When a robot's 8.6 kg cover is unscrewed, it slides forward on two of these and must hang there by itself while a lead is unplugged.

Distances run forward from the base's front wall, in mm.
- The wall offers a reamed 13 hole, 15.5 deep.
- The cover's runners are channels 21 wide inside. Each ends in a 1.9 thick stop that passes underneath with 0.8 of play.
- With the cover shut, the stop's front face is at 15. It must catch after 370 of travel.
- The closed cover leaves 448 in front of the wall.
- Fully out, the cover's weight acts about 620 from the wall, shared by two rods, and a fitter may tug on it.
- Dry, dusty interior. 200 a year.

A catch that works by itself has to use the cover's own weight. Once the cover overhangs, its rear end tips up, so a neck in the rod lets the stop rise and lock. The neck is 12.5 mm across and 4 mm wide for the 1.9 mm stop. Its outer side is a square step at 385 mm, which is 15 + 370. Its inner side is a 3 mm ramp, so the stop rides out when the cover is pushed home.

The rod is 15.875 mm bright C45 bar, turned only at its ends and neck. It reaches 445 mm, so 60 mm still lies in the runner at the catch. A tapered nose helps to thread the runners on.

Each rod carries 42 N at 0.62 m, or 26 N m. In the 13 mm spigot that is about 120 MPa, well within C45. The spigot is 14 mm long and ground to 13.03 mm for a press fit, because a tug on the caught cover pulls straight on it.

CAD program (CadQuery, mm):

```python
"""Guide rod. Its shoulder meets the base on z = 0"""

import cadquery as cq

LEAD = 0.5  # lead-in chamfer
DRIVEN = 0.03
WALL_FRONT = -55
GUIDE_D = 15.875
GUIDE_TIP = -500
GUIDE_TAPER = 3
GUIDE_SPIGOT = 13
GUIDE_DEPTH = 14
COVER_TRAVEL, GUIDE_NECK, GUIDE_NECK_WIDTH, GUIDE_RAMP = 370, 12.5, 4, 3
RUNNER_Y = (-345, -70)

GUIDE_END, GUIDE_CATCH = WALL_FRONT - GUIDE_TIP, WALL_FRONT - RUNNER_Y[1] + COVER_TRAVEL
GUIDE_PEG = (GUIDE_SPIGOT + DRIVEN) / 2
GUIDE_FOOT = [(GUIDE_PEG - LEAD, -GUIDE_DEPTH), (GUIDE_PEG, LEAD - GUIDE_DEPTH), (GUIDE_PEG, 0), (GUIDE_D / 2, 0)]
GUIDE_WAIST = [
    (GUIDE_D / 2, GUIDE_CATCH - GUIDE_NECK_WIDTH - GUIDE_RAMP),
    (GUIDE_NECK / 2, GUIDE_CATCH - GUIDE_NECK_WIDTH),
    (GUIDE_NECK / 2, GUIDE_CATCH),
    (GUIDE_D / 2, GUIDE_CATCH),
]
GUIDE_NOSE = [(GUIDE_D / 2, GUIDE_END - GUIDE_TAPER), ((GUIDE_D - GUIDE_TAPER) / 2, GUIDE_END)]
profile = [(0, -GUIDE_DEPTH), *GUIDE_FOOT, *GUIDE_WAIST, *GUIDE_NOSE, (0, GUIDE_END)]

result = cq.Workplane("XZ").polyline(profile).close().revolve(360, (0, 0, 0), (0, 1, 0))
```
